Inside a robot's balancing cylinder, two nested compression springs push on a piston, and the piston pulls on a rod. Design the piston.

- Cylinder: honed bore 210.2 mm, greased, stroke about 280 mm. It breathes through a filter at the spring end only.
- Outer spring: 202 outside, 18 wire. Inner spring: 156 outside, 15 wire. Both have ground ends and must stay centred without touching each other.
- Rod: 70 mm diameter, hard chromed, with an M20 thread in its end; it runs through the springs.
- Guide: a PTFE strip, 15 wide and 1.5 thick, keeps steel off the bore.
- Service: two M12 jack screws press on the back, 80 mm either side of the axis.

Together the springs push with up to 15.5 kN, varying at every move of the arm. The cylinder is welded shut, so nothing inside can be adjusted later. 400 a year.

All the features share one axis, so this is a turned part, from a sawn C45 blank with the vents drilled in a jig.

The disc is 208.6 across and 30 thick. A groove 15 wide and 0.85 deep holds the guide strip, which stands 0.65 proud and runs with 0.15 clearance, so the steel never touches the bore.

Two steps centre the springs from inside: a 165 spigot for the outer and a 125 spigot for the inner, each 8 high with 0.5 clearance all round. Each spring sits on its own flat ledge.

The rod enters a 70.4 recess, 22 deep, and one M20 screw through the 24 mm web holds it. At 15.5 kN that screw sees about 63 MPa over its 245 mm².

Air behind the piston has no other way out, so four 16 mm vents pass through between the recess and the inner spigot's edge. They lie at 48 mm radius and leave the back solid where the jack screws press.

CAD program (OpenSCAD, mm):

```openscad
// Piston.

$fn = 256;

LEAD = 1;
CAN_D = 220;
CAN_WALL = 5;
PISTON = 30;
OUTER_SPRING = [18, 202];  // wire, outside
INNER_SPRING = [15, 156];
SPRING_STEP = 8;
SPRING_SPIGOTS = [for (s = [OUTER_SPRING, INNER_SPRING]) s[1] / 2 - s[0] - 0.5];  // two steps centre them at each end
SPIGOT_LEAD = 2;

CAN_BORE = CAN_D / 2 - CAN_WALL + 0.1;  // cold-drawn tube, honed
PISTON_R = CAN_BORE - 0.8;
PISTON_TOP = PISTON + 2 * SPRING_STEP;
BORE_R = 11;
RECESS_R = 35.2;
VENT_D = 16;
VENT_RING_D = 96;
GUIDE_BAND = 1.5;
PISTON_GROOVE = [CAN_BORE - GUIDE_BAND - 0.15, 7.5, 22.5];  // radius, from, to
eps = 1;

module piston_disc() {
    outer = SPRING_SPIGOTS[0];
    inner = SPRING_SPIGOTS[1];
    step = PISTON + SPRING_STEP;
    rotate_extrude()
        polygon([
            [BORE_R, 0],
            [PISTON_R - LEAD, 0],
            [PISTON_R, LEAD],
            [PISTON_R, PISTON - LEAD],
            [PISTON_R - LEAD, PISTON],
            // The spigots of the outer and the inner spring
            [outer, PISTON],
            [outer, step - SPIGOT_LEAD],
            [outer - SPIGOT_LEAD, step],
            [inner, step],
            [inner, PISTON_TOP - SPIGOT_LEAD],
            [inner - SPIGOT_LEAD, PISTON_TOP],
            [RECESS_R + LEAD, PISTON_TOP],
            [RECESS_R, PISTON_TOP - LEAD],
            [RECESS_R, PISTON - 6],
            [BORE_R, PISTON - 6]
        ]);
}

module piston_vents() {
    for (angle = [0 : 90 : 270])
        rotate([0, 0, angle])
            translate([VENT_RING_D / 2, 0, -eps])
                cylinder(d = VENT_D, h = PISTON_TOP + 2 * eps);
}

module piston_groove() {
    rotate_extrude()
        translate([PISTON_GROOVE[0], PISTON_GROOVE[1]])
            square([CAN_D / 2 - PISTON_GROOVE[0], PISTON_GROOVE[2] - PISTON_GROOVE[1]]);
}

difference() {
    piston_disc();
    piston_vents();
    piston_groove();
}
```
